- Carries and drives one wheel of an outdoor rover from a gearmotor's shaft.
- Datum: the gearbox face; distances run outward along the shaft.
- Gearbox: a 12 mm boss, 6 mm high. Shaft 6 mm, ending at 21 mm, with a flat from 9 to 21 mm that lies 2.5 mm from the centre.
- Wheel: a hexagon socket for 17 mm across flats, from 18 to 24 mm. Behind its floor it has a hole of 8.5 mm, and its outer face is at 28.6 mm.
- The wheel is held by an M8 washer, 1.6 mm thick, and an M8 locknut, 9.2 mm high. A cap over the nut is closed at 43 mm.
- Torque up to 0.8 N m, both ways; 31 N across the shaft in bumps.
- The wheel must come off without disturbing the hub on the shaft.
- Six a year; dry, dusty.

The wheel's socket sets a 17 mm hexagon and its nut an M8 stud, so I make both in one piece of 6061-T6. The hexagon is milled on round bar; bore and stud are then turned, which keeps them true to each other.

The body starts at 7 mm, 1 mm clear of the gearbox boss, and ends at 24 mm on the floor of the socket. The 6 mm bore is 14 mm deep and takes the shaft to its tip.

An M4 set screw bears on the shaft's flat at 13 mm. That is behind the wheel's socket, so the wheel comes off while the screw stays tight. It enters through one of the hexagon's faces and sits below it. It needs thread locker, since the torque reverses.

The 8 mm stud ends at 41 mm. Washer and nut reach 39.4 mm, so the locking ring is fully engaged, and 2 mm remain to the cap. Chamfered corners help the wheel on.

CAD program (build123d, mm):

```python
"""Hub. z runs outward along the shaft; z = 0 lies 8 mm outward of the gearbox face."""

from build123d import *

UP = (Align.CENTER, Align.CENTER, Align.MIN)
Y = Vector(0, 1, 0)
Z = Vector(0, 0, 1)
SHAFT_D = 6
HEX, HUB_BACK, HUB_FACE, HUB_TIP, HUB_STUD, HUB_BORE_L, HUB_SCREW_Z = 17, -1, 16, 33, 8, 14, 5


def spot(at, z=Z, x=None):
    """A place: the piece's origin, and where its z and x point."""
    return Location(Plane(origin=Vector(at), x_dir=x, z_dir=z))


with BuildPart() as hub:  # 17 mm hexagon of one-eighth-scale wheels
    with BuildSketch(Plane.XZ):
        Polygon((SHAFT_D / 2 + 0.4, HUB_BACK), (HEX / 2 - 0.2, HUB_BACK), (HEX / 2 + 1.6, HUB_BACK + 1), (HEX / 2 + 1.6, HUB_FACE - 1), (HEX / 2 - 0.2, HUB_FACE), (HUB_STUD / 2, HUB_FACE),
                (HUB_STUD / 2, HUB_TIP - 0.8), (HUB_STUD / 2 - 0.8, HUB_TIP), (0, HUB_TIP), (0, HUB_BACK + HUB_BORE_L + 2.2), (SHAFT_D / 2 - 0.1, HUB_BACK + HUB_BORE_L + 0.5),
                (SHAFT_D / 2, HUB_BACK + HUB_BORE_L), (SHAFT_D / 2, HUB_BACK + 0.4), align=None)
    revolve(axis=Axis.Z)
    with BuildSketch(Plane.XY.offset(HUB_BACK)):
        RegularPolygon(HEX / 2, 6, major_radius=False)
    extrude(amount=HUB_TIP - HUB_BACK, mode=Mode.INTERSECT)
    with Locations(spot((0, 0, HUB_SCREW_Z), Y)):
        Cylinder(2, HEX, align=UP, mode=Mode.SUBTRACT)  # M4 set screw on the shaft's flat

result = hub.part
```
